A servo's output gear has to turn the shaft of its position sensor with no lost motion at all, since any slack makes the steering hunt. This part joins the two.

In the gear's underside is a round-ended slot, 5.4 x 4 mm and 4.1 mm deep; its mouth is the datum. The sensor's blade, 1.6 mm thick and 3 mm wide, comes up on the same axis and enters by 2.1 mm. The gear is lowered over the blade blind, and can shift slightly endwise. The wiper shouldn't feel more than about 1 N of thrust from that. It turns 90° each way, near grease, at -10 to 60 °C. One per servo, 20,000 a year.

Zero slack over years of small movements calls for a spring grip, and acetal makes a good small spring that slides easily on metal. The part is one moulding.

Its head, 0.9 mm thick, presses into the bottom of the slot with 0.08 mm of interference across the width. The head's ends are cut short, to 4.4 mm, for the gate's scar. Two jaws hang from it, 2.4 mm wide and 0.8 mm thick, with 0.3 mm of room to spread inside the slot.

A ridge near the mouth narrows the gap to 1.46 mm, so the blade pushes each jaw out by 0.07 mm. Over 3 mm of free length that gives 3 x 3,000 x 0.102 x 0.07 / 27 = 2.4 N a side, at 1% strain. With friction near 0.2 the blade slides under about 1 N. The ridge's lead-in guides the blade as the gear comes down.

The part in FreeCAD (millimetres):

```python
"""Potentiometer drive."""

import FreeCAD as App
import Part
from FreeCAD import Vector

SLOT_W = 4
SLOT_L = 5.4
SLOT_DEPTH = 4.1
BLADE_W = 1.6
BLADE_PLAY = 0.2
DRIVE_L, DRIVE_TIGHT = 4.4, 0.08  # its ends are cut short, for the scar of the gate
JAW_L, JAW_W, JAW_SPAN, JAW_LEAD, JAW_SPRING = 3.2, 2.4, 3.4, 0.2, 0.07


def centred_box(length, width, height):
    return Part.makeBox(length, width, height, Vector(-length / 2, -width / 2, 0))


def edges_at(part, z):
    return [e for e in part.Edges if abs(e.CenterOfMass.z - z) < 1e-4]


def drive_slit():
    """Between the jaws: narrowest just behind their lead-in."""
    free = (BLADE_W + BLADE_PLAY) / 2
    side = [(free, 0), (BLADE_W / 2 - JAW_SPRING, JAW_LEAD), (free, 2 * JAW_LEAD), (free, SLOT_DEPTH)]
    outline = side + [(-y, z) for y, z in reversed(side)]
    points = [Vector(-JAW_W / 2, y, z) for y, z in outline]
    return Part.Face(Part.makePolygon(points + points[:1])).extrude(Vector(JAW_W, 0, 0))


def make_potentiometer_drive():
    """Its head is pressed into the output gear's slot. Two springy jaws, drawn free, hold the blade's flats with 2.4 N each:
    the feedback has no backlash, and the blade slides under 1 N, so no more thrust than that reaches the wiper."""
    r = (SLOT_W + DRIVE_TIGHT) / 2
    c = (SLOT_L + DRIVE_TIGHT) / 2 - r
    slot = Part.Wire([
        Part.LineSegment(Vector(-c, -r, JAW_L), Vector(c, -r, JAW_L)).toShape(),
        Part.Arc(Vector(c, -r, JAW_L), Vector(c + r, 0, JAW_L), Vector(c, r, JAW_L)).toShape(),
        Part.LineSegment(Vector(c, r, JAW_L), Vector(-c, r, JAW_L)).toShape(),
        Part.Arc(Vector(-c, r, JAW_L), Vector(-c - r, 0, JAW_L), Vector(-c, -r, JAW_L)).toShape(),
    ])
    drive = Part.Face(slot).extrude(Vector(0, 0, SLOT_DEPTH - JAW_L))
    drive = drive.makeChamfer(0.2, edges_at(drive, SLOT_DEPTH))
    drive = drive.common(centred_box(DRIVE_L, SLOT_L, SLOT_DEPTH))
    drive = drive.fuse(centred_box(JAW_W, JAW_SPAN, JAW_L)).removeSplitter()
    return drive.cut(drive_slit()).removeSplitter()


result = make_potentiometer_drive()
Part.show(result)
```
